- Inside a sealed camera barrel on a drone, something has to hold the camera at the top end and a satellite receiver halfway.
- Datum: the barrel's axis, with lengths measured up it; the axis leans 45 degrees.
- Every seat lies in one plane, 8 mm below the axis. The part goes under that plane.
- Fixed end: a lug 30 mm wide that ends at 11 mm, with two M2.5 inserts at ±9 mm, length 5 mm.
- Camera: 34 x 16 mm body from 72 mm upward, with two M2.5 threads at ±9 mm, length 86 mm. Up to 0.3 kg, centred near 108 mm.
- Receiver: 22 x 22 mm, taped on the sky side at 40 mm. It needs metal-free surroundings.
- The barrel slides over everything; its narrowest bore is 44.2 mm.
- 20 a year, in dry air.

The camera hangs on a cantilever about 100 mm long, so stiffness decides. At 45 degrees, 0.3 kg bends it with 2.1 N. A strip 30 mm wide and 4 mm thick in phenolic laminate sags about 0.6 mm. At 2 mm it would sag about 5 mm and use up most of the room around the camera.

Phenolic also keeps metal away from the satellite receiver.

Because all seats share one plane, a flat routed plate is enough. It runs from -2 to 102 mm, past both screw pairs, with 3 mm corners. Its outer corners lie 19.2 mm from the axis, so the barrel passes with 2.9 mm to spare at its narrowest place. Four 3.1 mm holes take the M2.5 screws.

The model, in build123d:

```python
"""Camera sled. Carries the camera and the satellite receiver in the barrel.

y is the length up the barrel's axis. The seats' plane is the face at z = 4, and the axis lies at z = 12.
"""

from build123d import *

SLAB = 4
COARSE = {2: 2.6, 2.5: 3.1, 3: 3.6}
SLED_W, SLED_V, SLED_SCREW_X, SLED_SCREW_V = 30, (-2, 102), 9, (5, 86)


def screw_holes(points, thread=2.5, fit=COARSE):
    with Locations(*points):
        Circle(fit[thread] / 2, mode=Mode.SUBTRACT)


def span(x0, x1, y0, y1, radius, mode=Mode.ADD):
    with Locations(((x0 + x1) / 2, (y0 + y1) / 2)):
        RectangleRounded(x1 - x0, y1 - y0, radius, mode=mode)


with BuildPart() as sled:
    with BuildSketch():
        span(-SLED_W / 2, SLED_W / 2, *SLED_V, 3)
        screw_holes([(side * SLED_SCREW_X, v) for side in (-1, 1) for v in SLED_SCREW_V])
    extrude(amount=SLAB)

result = sled.part
```
